- One of two plates, above and below a worm housing, that carry the pivots of a robot gripper's four links.
- Datum: the tool face (y = 0, forward plus) and the centreline.
- Pivot bushes: bronze, 20 mm outside, 6 mm long, with a 24 × 1.5 mm flange; at x = ±44.5, y = 45 and x = ±86.5, y = 21.
- Housing: a flat face, x = ±30, y = 0 to 90. Spigot 23.9 mm across, 5.85 mm high, at y = 45; M4 threads at x = ±25.5, y = 8 and 82.
- Spacer posts: 12 mm across, M4, at x = ±73, y = 79.
- Links turn 1.6 mm above the outer face, so nothing but the bushes' flanges may stand out from it.
- A 62 mm round cap starts at y = 90. It and the tool face, 80 mm round, are clamped against the housing's ends and reach over the plates' edges.
- Load on each plate: 1.7 kN peak along y between spigot and inner pivots; about 1.2 kN from a 27 kg load, which can act at the same time. With the hand rolled a quarter turn, that load, 280 mm from the tool face, instead twists each plate about its spigot with about 40 N m.
- Outdoors, knocks.
- 80 a year.

The large forces lie in the plate's plane, so a flat 6061 plate is enough. At 6.35 mm it holds the whole 6 mm of each bush and the spigot. The outline is cut by laser. The bush seats and the spigot hole are finished on the mill, because they set the links' geometry and the worm's centre distance.

The plate is 204 mm wide at the rear, where the outer pivots are, and keeps 5.5 mm of metal beside them. It narrows to 160 mm at the front. Corners are rounded to 10 mm. Both ends are set back 0.5 mm from the housing's, to y = 0.5 and y = 89.5. At the housing's full length the plate would have no gap to the cap or to the tool face, and a laser-cut edge that comes out 0.2 mm long would hold them that far off the housing.

The worm's thrust enters by the spigot and not by the screws: 1,700 / (24 × 5.85) = 12 MPa. On one of the plates the 27 kg load adds its 1.2 kN: 2,900 / (24 × 5.85) = 21 MPa, still little for 6061. Links pass close above, so the M4 heads sink into counterbores 4.2 mm deep. That leaves 2.15 mm under each head, enough for screws that hold the stack together and keep the plate from turning about its round spigot. Against the twist of 40 N m, the four screws in the housing, 45 mm from the spigot's centre, need 40,000 / (4 × 45) = 222 N of friction each. At a friction of 0.15 that takes 1.5 kN of clamping force, and a tightened M4 gives about 4 kN.

CAD program (build123d, mm):

```python
"""Grip plate. Above and below; the links sweep over its sunk screws."""

from build123d import *

def grid(us, vs):
    return [(u, v) for u in us for v in vs]


def pair(half, middle=0):
    return (middle - half, middle + half)


QUARTER = 6.35
CLEAR = {3: 3.4, 4: 4.5, 5: 5.5, 6: 6.6, 8: 9, 10: 11}
COUNTERBORE = {3: 7, 4: 8.5, 5: 10.5, 6: 11.5, 8: 14.5, 10: 17.5}
BUSH_SEAT = 20
GRIP_MODULE = 1.25
GRIP_TEETH = 48
GRIP_WORM_D = 29
DRIVE_PIVOT = ((GRIP_MODULE * GRIP_TEETH + GRIP_WORM_D) / 2, 45)
GUIDE_OFFSET = (42, -24)
GUIDE_PIVOT = (DRIVE_PIVOT[0] + GUIDE_OFFSET[0], DRIVE_PIVOT[1] + GUIDE_OFFSET[1])
GRIP_CASE = (102, 90)
END_GAP = 0.5  # keeps the laser-cut ends off the tool face and the cap
GRIP_SPIGOT = 24
GRIP_PLATE_BOLTS = grid(pair(25.5), (8, 82))
GRIP_POSTS = grid(pair(73), [79])
WAYS = {"+X": (1, 0, 0), "-X": (-1, 0, 0), "+Y": (0, 1, 0), "-Y": (0, -1, 0), "+Z": (0, 0, 1), "-Z": (0, 0, -1)}
CUT, MIDDLE = Mode.SUBTRACT, [(0, 0)]
HANGING = (Align.CENTER, Align.CENTER, Align.MAX)


def frame(origin, z="+Z", x=None):
    x = x or ("+Y" if z in ("+X", "-X") else "+X")
    return Location(Plane(origin, WAYS.get(x, x), WAYS.get(z, z)))


def on(face, level, places=MIDDLE):
    """Places on the face that looks along an axis, given in the two other coordinates; z points out of the face."""
    k = "XYZ".index(face[1])
    return [frame((*p[:k], level, *p[k:]), face) for p in places]


def drilled(places, d, depth):
    with Locations(*places):
        Cylinder(d / 2, depth, align=HANGING, mode=CUT)


def counterbored(places, m, depth, sink=None):
    drilled(places, CLEAR[m], depth)
    drilled(places, COUNTERBORE[m], sink or m + 0.5)


def outline(*corners, r=0, mode=Mode.ADD):
    """A polygon in the sketch; a corner's third number is its own radius."""
    face = Face(Wire.make_polygon([c[:2] for c in corners]))
    for x, y, radius in ((*c, r)[:3] for c in corners):
        if radius:
            face = face.fillet_2d(radius, [face.vertices().sort_by_distance((x, y, 0))[0]])
    add(face, mode=mode)


def discs(places, d, mode=CUT):
    with Locations(*places):
        Circle(d / 2, mode=mode)


PIVOTS = [(s * x, y) for s in (1, -1) for x, y in (DRIVE_PIVOT, GUIDE_PIVOT)]

x, y = GRIP_CASE[0], GRIP_CASE[1] - END_GAP
with BuildPart() as p:
    with BuildSketch():
        outline((-x, END_GAP), (x, END_GAP), (x, 45), (80, y), (-80, y), (-x, 45), r=10)
        discs(PIVOTS, BUSH_SEAT)
        discs([(0, DRIVE_PIVOT[1])], GRIP_SPIGOT)
    extrude(amount=QUARTER)
    counterbored(on("+Z", QUARTER, GRIP_PLATE_BOLTS + GRIP_POSTS), 4, QUARTER, 4.2)

result = p.part
```
